- Carries one end of a cable trough that runs beside an overhead track beam. Two per machine, 600 a year.
- Datum: x from the beam's centre line, z up from the beam's top face, which is flat out to x = 276.
- The trough fills x = 370 to 650, with its underside at z = −444. A square tube, 50 wide, lies across beneath it and reaches x = 738. The hanger joins that tube's top.
- Moving parts to clear: a riser at x = 332 to 340, from far below the beam's top up to z = 159, and a cable chain at x = 380 to 630, up to z = 223.
- The roof is at z = 456.
- Load: 320 N down at x = 510, and some push along the beam whenever the chain starts or stops.
- Dry hall with metal dust; it is never taken off.

The riser sweeps the gap between beam and trough, so the hanger can't take the short way. It goes up from the beam, over the chain and down the trough's far side. That is a flat hook, which I cut by laser from 12 mm S235 and weld at both ends; the router breaks its edges.

The foot is 110 wide and ends at x = 270, on the beam's flat. The crossbar is 80 deep and its underside is at z = 276, 53 above the chain. The far leg is 75 wide and starts at x = 655, 5 clear of the trough.

At the crossbar's inner end the load gives 320 × 0.24 = 77 N m. On 12 × 80 that is 6 MPa, so strength is no issue. The plate is weakest along the beam, where the chain pushes, and I don't go thinner for that reason. The top corners are rounded by 60, the inner ones by 30.

CAD program (CadQuery, mm):

```python
"""Trough hanger, drawn flat: x is the brief's x, y is the brief's z plus 294 (the beam's top is at y = 294), and the plate's thickness runs along z."""

import cadquery as cq

CARRIAGE_THICK = 24
BLOCK_HIGH = 48
RAIL_SEAT = CARRIAGE_THICK + BLOCK_HIGH
BEAM_HIGH = 200
PAD_THICK = 22
TROUGH_TO = 650
TROUGH_UNDER = -150
BEAM_TOP, HANGER_OUT, HANGER_UNDER, HANGER_TOP = RAIL_SEAT + PAD_THICK + BEAM_HIGH, 730, 570, 650
HANGER = [
    (160, BEAM_TOP),
    (270, BEAM_TOP),
    (270, HANGER_UNDER),
    (TROUGH_TO + 5, HANGER_UNDER),
    (TROUGH_TO + 5, TROUGH_UNDER),
    (HANGER_OUT, TROUGH_UNDER),
    (HANGER_OUT, HANGER_TOP),
    (190, HANGER_TOP),
]
HANGER_SHEET = 12

hanger = (
    cq.Workplane("XY")
    .polyline(HANGER)
    .close()
    .extrude(HANGER_SHEET)
    .edges("|Z")
    .edges(">>Y[-2]")
    .fillet(30)
    .edges("|Z")
    .edges(">>Y")
    .fillet(60)
)

result = hanger
```
